In a spray gun the trigger pushes a 2.5 mm stem that lifts a plastic poppet and lets air through. This part holds stem and seat, and screws into the body as a unit.

Along the stem, rearward positive, in mm: the body has a 12.5 mm counterbore to 2, an M12x1 thread to 7.5, an 11 mm bore to a floor at 16 and a 9.5 mm bore beyond, where supply air at up to 7 bar stands. A gasket of 10.8 x 9.4 x 1 mm lies on the floor, squeezed by 0.08 mm. The outgoing duct, 4.5 mm, opens in the side of the 11 mm bore near 10.7. The M12x1 thread is screwed in with anaerobic sealant, which locks it and keeps the duct's air from leaking out at the front.

The poppet closes forward on a 90 degree cone, 7 mm wide at 17. The stem's seal has a 5.2 mm flange from 1.5 to 2.5 and a 3.5 mm lip to 4; an M6x0.75 screw clamps it from the front. At full pull the trigger comes to -10. The wrench also comes from the front. Yearly need: 8,000.

Everything that wears in the air valve should come out in one piece, so the housing carries seat, seal and thread. Brass C360 suits the fine threads and the seat; it is turned from round bar, milled, drilled and nickel-plated.

The rear end has the 90 degree seat, 7 mm wide, leading into a 6 mm bore. Round the stem that leaves 23 mm². A 4 mm cross hole opens both sides of an 8.5 mm waist (25 mm²), so air reaches the duct however the thread ends up turned.

A 10.85 mm collar presses the gasket on the body's floor, and a 9.4 mm nose centres it. The M12x1 thread takes the air's outward push, at most 0.7 x 95 mm² = 67 N with the valve open.

At the front, the M6x0.75 tap and a step at 2.5 take the seal, with a 4 mm recess round its lip. A 2.6 mm bore guides the stem. The 10 mm hexagon ends at -4.5, 5.5 mm short of the trigger.

CAD program (FreeCAD, mm):

```python
"""Valve housing."""

from math import cos, radians, sin

import FreeCAD as App
import Part
from FreeCAD import Vector

SQUEEZE = 0.08  # what a screwed joint takes up in the plastic that seals it
HOUSING_FLOOR = 16
HOUSING_FRONT, HOUSING_END, HOUSING_HEX, HOUSING_SEAT = -4.5, HOUSING_FLOOR + 1, 10, 7
SEAL_FLOOR = 2.5
HOUSING_GASKET = (10.8, 9.4, 1)  # shut in between nose and bore; it passes the thread and the air passage without touching them
HOUSING_SEAL = HOUSING_FLOOR - HOUSING_GASKET[2] + SQUEEZE
HOUSING = [(10, HOUSING_FRONT), (11.4, HOUSING_FRONT + 0.4), (11.4, 0), (10.6, 0), (10.6, 1.5), (12, 1.5), (12, 5.9), (10.8, 6.5), (8.5, 6.5), (8.5, 13.5),
           (10.85, 13.5), (10.85, HOUSING_SEAL), (9.4, HOUSING_SEAL), (9.4, HOUSING_END - 0.3), (8.8, HOUSING_END)]
HOUSING_TAP = (6, SEAL_FLOOR - 1.2)  # diameter, end
CROSS_HOLE = (4, 11.4)  # diameter, height
HOUSING_HOLES = [(5.25, SEAL_FLOOR), (4, SEAL_FLOOR + 2), (2.6, 10)]  # diameter, end; from the front
HOUSING_BORE = (6, 9.3)  # diameter, end; from the back

Z = Vector(0, 0, 1)

# turned body, its seam in the middle of a spanner flat
points = [(0, HOUSING_FRONT), *[(d / 2, z) for d, z in HOUSING], (0, HOUSING_END), (0, HOUSING_FRONT)]
profile = Part.Face(Part.makePolygon([Vector(x, 0, z) for x, z in points]))
profile = profile.rotated(Vector(0, 0, 0), Z, 30)
housing = profile.revolve(Vector(0, 0, 0), Z, 360)

# stepped hole and thread from the front
for d, end in [*HOUSING_HOLES, HOUSING_TAP]:
    housing = housing.cut(Part.makeCylinder(d / 2, end - HOUSING_FRONT, Vector(0, 0, HOUSING_FRONT)))

# bore and its countersunk seat from the back
housing = housing.cut(
    Part.makeCylinder(HOUSING_BORE[0] / 2, HOUSING_END - HOUSING_BORE[1], Vector(0, 0, HOUSING_BORE[1]))
)
seat = HOUSING_SEAT / 2  # radius, and depth at 90 degrees
housing = housing.cut(Part.makeCone(0, seat, seat, Vector(0, 0, HOUSING_END - seat)))

# cross hole
housing = housing.cut(Part.makeCylinder(CROSS_HOLE[0] / 2, 10, Vector(0, -5, CROSS_HOLE[1]), Vector(0, 1, 0)))

# spanner flats from the shoulder to the front, with corners on the x axis
corner = HOUSING_HEX / 2 / cos(radians(30))
hexagon = Part.makePolygon(
    [Vector(corner * cos(radians(a)), corner * sin(radians(a)), 0.5) for a in range(0, 360, 60)]
    + [Vector(corner, 0, 0.5)]
)
flats = Part.makeCylinder(HOUSING_HEX / 2 + 2, 7, Vector(0, 0, -6.5)).cut(
    Part.Face(hexagon).extrude(Vector(0, 0, -7))
)
housing = housing.cut(flats)

result = housing
Part.show(result)
```
